- Locks a hinge pin of a demolition grapple, so that it neither turns nor slides out.
- One design for two pin sizes: 25 mm and 30 mm diameter.
- Both pins have two parallel slots that leave 21 mm across flats. The slots are 6.65 mm wide and start 0.15 mm below the face of the plate the pin sits in. The pin stands 11.5 mm out of it.
- An M8 tapped hole in that plate lies 38 mm from the pin's axis.
- Greased bushes drag on the pin with up to about 225 N m when one jaw is caught (150 kN × 0.1 × 15 mm). The pin's dry seats in the jaw carry the same load and hold most of that drag by friction.
- Must come off on site with one spanner, after months of mud.
- 1,500 a year.

Since both pins have the same flats, one fork serves both. It slides in from the side and fills the slots: the gap is 21.3 mm, and 6.35 mm plate sits in a slot of 6.65 mm. That stops turning and sliding at once.

The gap's floor lies 15.5 mm past the pin's axis, so the 30 mm pin goes in with 0.5 mm to spare. The mouth flares at 45°, to find the slots when they are full of mud. The floor's corners are rounded to 4 mm, where the arms would otherwise crack.

A single screw in the tail keeps the fork from backing out or swinging. Its hole is 9 mm, to allow for welded parts.

S355 is enough only because friction in the pin's seats takes most of the drag; the fork's arms alone would bend under 225 N m. The keeper is laser cut in one pass, tumbled and zinc plated, and needs no bending or machining.

The part in CadQuery (millimetres):

```python
"""Keeper. The fork lies in the pin's two slots and holds it against turning and sliding."""

from math import acos, atan2, cos, degrees, hypot, radians, sin
import cadquery as cq

PLATE_6 = 6.35


def polar(r, angle, centre=(0, 0)):
    return centre[0] + r * cos(radians(angle)), centre[1] + r * sin(radians(angle))


PIVOT_D = 30
KEEPER_R, KEEPER_TAIL_R, KEEPER_ARM, KEEPER_HOLE_D = 25, 11, 38, 9
PIN_FLATS = 21


def teardrop(a, ra, b, rb):
    """Two circles and the tangents between them."""
    way, spread = degrees(atan2(b[1] - a[1], b[0] - a[0])), degrees(acos((ra - rb) / hypot(b[0] - a[0], b[1] - a[1])))
    return (
        cq.Workplane("XY")
        .moveTo(*polar(ra, way + spread, a))
        .threePointArc(polar(-ra, way, a), polar(ra, way - spread, a))
        .lineTo(*polar(rb, way - spread, b))
        .threePointArc(polar(rb, way, b), polar(rb, way + spread, b))
        .close()
    )


half, throat, flare = (PIN_FLATS + 0.3) / 2, PIVOT_D / 2 + 0.5, -5
mouth = (
    cq.Workplane("XY")
    .polyline([(throat, -half), (throat, half), (flare, half), (flare - KEEPER_R, half + KEEPER_R), (flare - KEEPER_R, -half - KEEPER_R), (flare, -half)])
    .close()
    .extrude(PLATE_6)
    .edges("|Z and >X")
    .fillet(4)
)
keeper = (
    teardrop((0, 0), KEEPER_R, (KEEPER_ARM, 0), KEEPER_TAIL_R)
    .moveTo(KEEPER_ARM, 0)
    .circle(KEEPER_HOLE_D / 2)
    .extrude(PLATE_6)
    .cut(mouth)
)

result = keeper
```
